This part joins a robot's last reducer to the customer's gripper. Heights count from the reducer carrier's face. The carrier is 124 mm across, with twelve M10 threads on a 102 mm circle and, at an angle midway between two of them, a 10 mm dowel standing 10 mm proud at radius 28, whose radius scatters by some tenths. The reducer's standing case begins 6 mm below that face and has an 8 mm hole for a zero pin at radius 72, opposite the dowel.

The gripper's face is at +22 mm and follows ISO 9409-1-125-6-M10: 160 mm pilot, 80 mm recess, six M10 on 125 mm, and a 10 H7 pin hole on that circle, in line with the dowel. The load is 220 kg centred 300 mm out, with 1,500 N·m of peak torque. The cell is hot and sprayed; 300 are needed a year.

Grippers are changed often, so threads and pilot must resist wear: tempered 42CrMo4, turned, then drilled and slotted on the mill, and blackened. Blackening alone hardly stops rust in the spray, so the outside is oiled once the flange is mounted, and again at each gripper change.

A recess of 124.06 mm, 4 mm deep, centres the flange on the carrier. Its rim stays 2 mm clear of the standing case. The dowel enters a slot 10.06 mm wide and 12 mm long that points at the axis, so it sets the angle without fighting the recess. The slot is 11 mm deep and leaves 5 mm under the tool recess.

Twelve M10 heads sink below the tool face, with 11 mm of metal under them. At 39 kN each they hold 12 x 39 x 0.15 x 0.051 = 3.6 kN·m by friction, over twice the peak. Their counterbores stand 15° off the tool's threads and pin hole, with 4.7 mm of wall left to those and 2 mm to the tool recess. The outside is 170 mm, and an 8 mm reamed hole takes the zero pin.

CAD program (FreeCAD, mm):

```python
"""Tool flange. Here z counts from the wrist's tilt axis toward the gripper: the carrier's face is at z = 228, and the gripper's at z = 250."""

import math
import FreeCAD as App
import Part
from FreeCAD import Vector

HAND_LENGTH = 250
EDGE = 0.5  # lead-in on turned edges
PILOT = 0.06  # a milled pilot's clearance; a bought unit has its catalogue's size, so there it goes on the bore
PITCH = {10: 1.5}
CLEARANCE = {10: 11}
COUNTERBORE = {10: 18}
DOWEL, DOWEL_LENGTH = 10, 20  # ISO 2338 m6, in H7
DOWEL_SLOT = 12  # the length of a slot that takes a dowel's free end
J6_CARRIER = 124
CARRIER_Z = 228


def polar(radius, angle):
    return radius * math.cos(math.radians(angle)), radius * math.sin(math.radians(angle))


def bolt_circle(diameter, count):
    return [polar(diameter / 2, 180 / count + 360 * k / count) for k in range(count)]


def spun(points):
    """An outline of (radius, height) revolved about the z axis."""
    corners = [Vector(r, 0, z) for r, z in points]
    face = Part.Face(Part.makePolygon(corners + corners[:1]))
    return face.revolve(Vector(0, 0, 0), Vector(0, 0, 1), 360)


def rod(x, y, d, z0, z1):
    return Part.makeCylinder(d / 2, z1 - z0, Vector(x, y, z0))


def blind_hole(d, core, depth, drilled, over):
    """A hole from z = 0 down, which goes on below its depth as the drill left it."""
    r, c = d / 2, core / 2
    points = [(0, -drilled - 0.6 * c), (c, -drilled), (c, -depth), (r, -depth), (r, over), (0, over)]
    return spun(list(dict.fromkeys(points)))


def dowel_slot(x, z0, z1):
    """A slot along x in a flat face, which guides a dowel by its two flanks."""
    r = (DOWEL + PILOT) / 2
    h = DOWEL_SLOT / 2 - r
    a, b = Vector(x - h, -r, z0), Vector(x + h, -r, z0)
    c, d = Vector(x + h, r, z0), Vector(x - h, r, z0)
    wire = Part.Wire([
        Part.LineSegment(a, b).toShape(),
        Part.Arc(b, Vector(x + h + r, 0, z0), c).toShape(),
        Part.LineSegment(c, d).toShape(),
        Part.Arc(d, Vector(x - h - r, 0, z0), a).toShape(),
    ])
    return Part.Face(wire).extrude(Vector(0, 0, z1 - z0))


pilot = (J6_CARRIER + PILOT) / 2
outside = [
    (85 - EDGE, 224), (85, 224 + EDGE),
    (85, HAND_LENGTH - 8 - EDGE), (85 - EDGE, HAND_LENGTH - 8),
    (80, HAND_LENGTH - 8), (80, HAND_LENGTH - EDGE), (80 - EDGE, HAND_LENGTH),
]
inside = [
    (pilot + EDGE, 224), (pilot, 224 + EDGE), (pilot, CARRIER_Z),
    (10 + EDGE, CARRIER_Z), (10, CARRIER_Z + EDGE),
    (10, HAND_LENGTH - 6 - EDGE), (10 + EDGE, HAND_LENGTH - 6),
    (40, HAND_LENGTH - 6), (40, HAND_LENGTH - EDGE), (40 + EDGE, HAND_LENGTH),
]
blank = spun(outside + inside[::-1])

# faces and recesses
head_z = CARRIER_Z + 11  # the face under the carrier bolts' heads
carrier_bolts = bolt_circle(102, 12)
piece = blank.cut([rod(x, y, COUNTERBORE[10], head_z, head_z + 12) for x, y in carrier_bolts])

# then holes
cuts = [rod(x, y, CLEARANCE[10], CARRIER_Z - 0.5, head_z + 0.5) for x, y in carrier_bolts]

# Tapped holes for the user's equipment, drawn at their major diameter
spare = blind_hole(10, 10 - PITCH[10], 14, 14 + 2 * PITCH[10], 1)
cuts += [spare.translated(Vector(x, y, HAND_LENGTH)) for x, y in bolt_circle(125, 6)]

cuts.append(blind_hole(DOWEL, DOWEL - 0.5, 14, 14, 0.5).translated(Vector(62.5, 0, HAND_LENGTH)))
cuts.append(dowel_slot(28, CARRIER_Z - 1, CARRIER_Z + DOWEL_LENGTH / 2 + 1))
cuts.append(rod(-72, 0, 8, HAND_LENGTH - 27, HAND_LENGTH + 1.5))  # the zero pin's hole

result = piece.cut(cuts).removeSplitter()
Part.show(result)
```
